A steel yoke sits in a half-round trough in a maple block, and something must line the gap between them. This liner seats the hinge of a prosthetic ankle and keeps the wood pressed down on a load plate underneath.

The datum is the trough's axis. The trough has a radius of 13 mm and offers 48 mm of length. The yoke's underside has a radius of 10 on the same axis and is 34 long. Two 8 mm studs are screwed into the yoke's underside and go straight down through the wood, 22 mm apart along the axis, and hold the yoke at exactly this height.

The liner has to press on the wood with a few kilonewtons. It must keep most of that if the wood dries by 0.2 mm, and never crush the wood, which bears 10 MPa. Steps add 1.3 kN. Wash water must not get down the stud holes. 3,000 a year.

The gap is 3 mm, so the liner is moulded thicker: 3.6 mm at the bottom, squeezed by 0.6 when the studs' nuts are tightened. In TPU of 80 Shore A that should give about 3.5 kN, to be tested. If the wood dries by 0.2 mm, 0.4 mm of squeeze is left, or two thirds. A hard liner would lose its force with so small a change.

The outside matches the trough at radius 13. The inside has the yoke's radius of 10, but its centre is raised by 0.6 mm, which puts most of the squeeze at the bottom. The edges stop 1.5 mm below the trough's axis.

It is 40 mm long, 3 mm more than the yoke at each end. The holes are 7.8 mm and grip the 8 mm studs to keep water out. It is injection moulded, with 1 degree of draft on the ends.

CAD program (CadQuery, mm):

```python
"""Cradle. The lower bushing, polyurethane of 80 Shore A, drawn free. Squeezed by a sixth, it holds the maple block on the plate with 3.5 kN,
follows the wood as it dries, and seals trough and holes.
The origin is on the hinge's axis, 5 mm above the trough's; x runs along the hinge and z is up."""

import cadquery as cq

TROUGH_R = 13
HOLE_PITCH = 22
AXIS_RISE = 5  # over the middle of the trough
YOKE_R = 10
CRADLE_L, CRADLE_DROP, CRADLE_DRAFT = 40, 1.5, 1  # its edges end under the middle of the trough
CRADLE_SQUEEZE, CRADLE_HOLE = 0.6, 7.8  # tight round the studs


def cradle_ends():
    """The cradle's length, with draft from its upper edges."""
    return (
        cq.Workplane("XY")
        .workplane(offset=-AXIS_RISE - CRADLE_DROP)
        .workplane(invert=True)
        .rect(CRADLE_L, 3 * TROUGH_R)
        .extrude(TROUGH_R, taper=CRADLE_DRAFT)
    )


span = cradle_ends()
cradle = (
    cq.Workplane("YZ")
    .moveTo(0, -AXIS_RISE)
    .circle(TROUGH_R)
    .moveTo(0, CRADLE_SQUEEZE - AXIS_RISE)
    .circle(YOKE_R)
    .extrude(CRADLE_L, both=True)
    .intersect(span)
    .copyWorkplane(cq.Workplane("XY"))
    .rarray(HOLE_PITCH, 1, 2, 1)
    .hole(CRADLE_HOLE)
)

result = cradle
```
